We need something to hide each front levelling foot of a kitchen range. The foot has a 50 mm round base on the floor and a vertical M12 stem; take the stem's axis and the floor as datum. The underside of the range is 88 mm above the floor at its lowest setting. Two M12 nuts, each 6 mm high, must fit on the stem between your part and that underside, and a third nut may sit below your part. The stem carries the range; your part carries nothing. It is seen from the front and both sides, next to brushed stainless panels, and gets mopped. The fitter must reach the nuts from behind. There are two on each range, so 6,000 a year.

The cover is folded from one piece of 1.2 mm stainless 304, cut flat and brushed to match the panels. It has a front, two sides and a top tongue, and stays open behind for a spanner.

Two 6 mm nuts under an 88 mm underside leave 76 mm, so the tongue's top lies there. The tongue is 60 mm wide and has a 13 mm hole for the M12 stem, so a nut above and one below can clamp it.

The front tapers from 98 mm wide at the top to 84 mm at the floor, and the sides are 68 mm deep. That surrounds the 50 mm base with room to spare. The lower edge stops 1 mm above the floor, so the cover never takes the range's weight. The sides end 3.6 mm below the top, which keeps their bends clear of the tongue's.

The part in FreeCAD (millimetres):

```python
"""Leg cover."""

import math
import FreeCAD as App
import Part
from FreeCAD import Vector

SKIN = 1.2
BEND = 1
FLANGE = 30
LEG_H = 76
LEG_TOP = 99
LEG_FOOT = 84
LEG_DEPTH = 68

inner = BEND * SKIN
outer = inner + SKIN

front, lean = -LEG_DEPTH / 2, math.atan2((LEG_TOP - LEG_FOOT) / 2, LEG_H)
diag = math.sqrt(0.5)


def bent_face(p, outer_mid, inner_mid):
    """Section of a sheet with one bend, from its eight corners and the arc midpoints."""
    edges = [
        Part.LineSegment(p[0], p[1]),
        Part.Arc(p[1], outer_mid, p[2]),
        Part.LineSegment(p[2], p[3]),
        Part.LineSegment(p[3], p[4]),
        Part.LineSegment(p[4], p[5]),
        Part.Arc(p[5], inner_mid, p[6]),
        Part.LineSegment(p[6], p[7]),
        Part.LineSegment(p[7], p[0]),
    ]
    return Part.Face(Part.Wire([e.toShape() for e in edges]))


# leaning side, with its return along the front
centre = Vector(-outer, outer, -2)
side = bent_face(
    [
        Vector(-12, 0, -2),
        Vector(-outer, 0, -2),
        Vector(0, outer, -2),
        Vector(0, LEG_DEPTH, -2),
        Vector(-SKIN, LEG_DEPTH, -2),
        Vector(-SKIN, outer, -2),
        Vector(-outer, SKIN, -2),
        Vector(-12, SKIN, -2),
    ],
    centre + Vector(diag * outer, -diag * outer, 0),
    centre + Vector(diag * inner, -diag * inner, 0),
).extrude(Vector(0, 0, LEG_H - 1))
other_side = side.mirror(Vector(0, 0, 0), Vector(1, 0, 0))

side.Placement = App.Placement(
    Vector(LEG_FOOT / 2, front, 0),
    App.Rotation(Vector(0, 1, 0), math.degrees(lean)),
)
other_side.Placement = App.Placement(
    Vector(-LEG_FOOT / 2, front, 0),
    App.Rotation(Vector(0, 1, 0), -math.degrees(lean)),
)

panel = Part.makeBox(
    LEG_FOOT - 10, SKIN, LEG_H, Vector(-(LEG_FOOT - 10) / 2, front, 0)
)

# height left between the foot and the top flange
trim = Part.makeBox(
    2 * LEG_TOP, 2 * LEG_DEPTH, LEG_H - 3 * SKIN - 1, Vector(-LEG_TOP, -LEG_DEPTH, 1)
)

# top flange, bent back from the top edge of the front
centre = Vector(-FLANGE, front + outer, LEG_H - outer)
top = bent_face(
    [
        Vector(-FLANGE, front, LEG_H - 8),
        Vector(-FLANGE, front, LEG_H - outer),
        Vector(-FLANGE, front + outer, LEG_H),
        Vector(-FLANGE, 20, LEG_H),
        Vector(-FLANGE, 20, LEG_H - SKIN),
        Vector(-FLANGE, front + outer, LEG_H - SKIN),
        Vector(-FLANGE, front + SKIN, LEG_H - outer),
        Vector(-FLANGE, front + SKIN, LEG_H - 8),
    ],
    centre + Vector(0, -diag * outer, diag * outer),
    centre + Vector(0, -diag * inner, diag * inner),
).extrude(Vector(2 * FLANGE, 0, 0))

cover = (
    side.fuse(other_side)
    .fuse(panel)
    .common(trim)
    .fuse(top)
    .cut(Part.makeCylinder(13 / 2, 5, Vector(0, 0, LEG_H - 5)))
    .removeSplitter()
)

result = cover
Part.show(result)
```
